This shaft carries the two driven wheels in each foot of a toy robot. Measured from the middle of its gearbox, it runs in 3.2 mm plastic bearings from 6.1 to 8.1 mm on both sides, and its ends run in 3.3 mm sockets that begin at 17.1 mm. Each wheel has a 2.94 mm bore and fills 8.4 to 16.8 mm. The output gear comes on from the plus end: its bore is 3.3 mm, then opens to 3.94 mm for its last 3.8 mm, and that step must stop at +4.6 mm. At stall the gear brings 0.17 N m, and one wheel may carry 15 N. We need 120,000 a year.

The gear has to pass one wheel seat without scraping and then grip hard at a fixed place. So the shaft is 3 mm all along, with a 4 mm seat from 0.8 to 4.6 mm. The gear's 3.3 mm bore slides over the end, its 3.94 mm bore presses onto the seat, and its step stops on the seat's square shoulder.

At 120,000 a year I cut 3 mm wire and upset the seat cold, which wastes no metal; turning would start from 4 mm bar. The seat's other end is a 45 degree cone. The seats for gear and wheels are knurled afterwards to hold the torque.

Length is 41 mm, so each end lies 3.4 mm in its socket. Both ends have 0.3 mm chamfers to start the wheels. At stall the 3 mm section sees 170 / 5.3 = 32 MPa in torsion. The gearbox lies loose in the shoe and can't hold the shaft down, so the end sockets alone carry the wheel load. From the middle of a tyre to the middle of its socket is 5.5 mm, so 15 N on each wheel bends the shaft by 15 × 5.5 = 83 N mm, or 31 MPa. C10C takes both easily.

The model, in CadQuery:

```python
"""Axle."""

import cadquery as cq

GEAR_PITCH = 3.2
GEAR_1_Z = -5.6
SHAFT_D = 3
SEAT_D, GEAR_SEAT = 4, (GEAR_1_Z + 2 * GEAR_PITCH, 4.6)  # the output gear's seat; it is pressed on as far as the seat's shoulder
AXLE_L = 41


def turned(points):
    """A solid of revolution about z from its half section, (radius, height) point by point."""
    return cq.Workplane("XZ").polyline(points).close().revolve(360, (0, 0), (0, 1))


def shaft_section(low, high):
    """Half the section of an output shaft: pointed at both ends, and upset for the gear's seat."""
    r, seat_r, point = SHAFT_D / 2, SEAT_D / 2, SHAFT_D / 10
    return [(0, low), (r - point, low), (r, low + point), (r, GEAR_SEAT[0]), (seat_r, GEAR_SEAT[0] + 0.5), (seat_r, GEAR_SEAT[1] - 0.1), (seat_r - 0.1, GEAR_SEAT[1]), (r, GEAR_SEAT[1]),
            (r, high - point), (r - point, high), (0, high)]


low = -AXLE_L / 2
high = AXLE_L / 2

result = turned(shaft_section(low, high))
```
